A GNSS antenna stands over the instrument of a survey boat, and this part carries it.

Below is an aluminium plate, 3 mm thick. On the antenna's axis it has a hole countersunk from beneath for an M4 × 12 screw, and 6.5 mm from the axis a hole for a 2.5 × 8 mm dowel, which stands 2.5 mm in the plate.

Above is the antenna: 0.35 kg, with a 5/8-11 UNC thread 19 mm deep in its underside. It is screwed on by hand and must not turn the post with it. Its coaxial plug hangs down 25 mm from the axis and needs 40 mm of height under the antenna; keep within 15 mm of the axis.

On the road, reckon with 10 g sideways, which is 34 N at 30 mm above the antenna's underside. Rain, spray and sun. 200 a year.

Everything on this piece shares one axis except the dowel's hole, so it is turned from 6061-T6 bar, light and easy to thread, and anodised black.

The body is 18 mm in diameter and 50 mm high, which clears the coaxial plug with 10 mm to spare. The antenna seats on its shoulder. Above that a 17 mm stud carries the UNC thread, with a relief 12.6 mm in diameter and 4 mm long at its root, so that the antenna screws right down.

The foot decides the diameter. 34 N acts 80 mm above the plate: 2.7 N m. Tipping over the foot's edge, 8.5 mm from the axis, that pulls the screw with about 320 N, little for an M4. The thread is tapped 11 mm deep, for the 9 mm of screw that reaches it.

A reamed hole beside it, 6 mm deep, holds the dowel by a press fit, and the dowel takes the torque when the antenna is tightened.

CAD program (CadQuery, mm):

```python
"""Post."""

import cadquery as cq

POST_D = 18
POST_H = 50
POST_THREAD = 15.875
POST_STUD = 17
POST_TAP, POST_DRILL = 11, 14  # depths of the M4 hole in its foot
DOWEL_X, DOWEL_D, DOWEL_L, DOWEL_OUT = 6.5, 2.5, 8, 2.5  # keeps the post from turning with the antenna


def post_profile():
    r, t, top, neck, relief = POST_D / 2, POST_THREAD / 2, POST_H + POST_STUD, 6.3, POST_H + 4
    return [(r - 0.5, 0), (r, 0.5), (r, POST_H), (neck, POST_H), (neck, relief), (t, relief), (t, top - 1.6), (t - 1.6, top)]


post = (
    cq.Workplane("XZ")
    .polyline([(0, 0), *post_profile(), (0, POST_H + POST_STUD)])
    .close()
    .revolve(360, (0, 0), (0, 1))
    .faces("<Z").workplane(origin=(0, 0, 0))
    .hole(4, POST_TAP)  # tapped M4
    .faces("<Z").workplane(origin=(0, 0, 0))
    .hole(3.3, POST_DRILL)
    .faces("<Z").workplane(origin=(DOWEL_X, 0, 0))
    .hole(DOWEL_D - 0.02, DOWEL_L - DOWEL_OUT + 0.5)  # reamed for the dowel's press fit
)

result = post
```
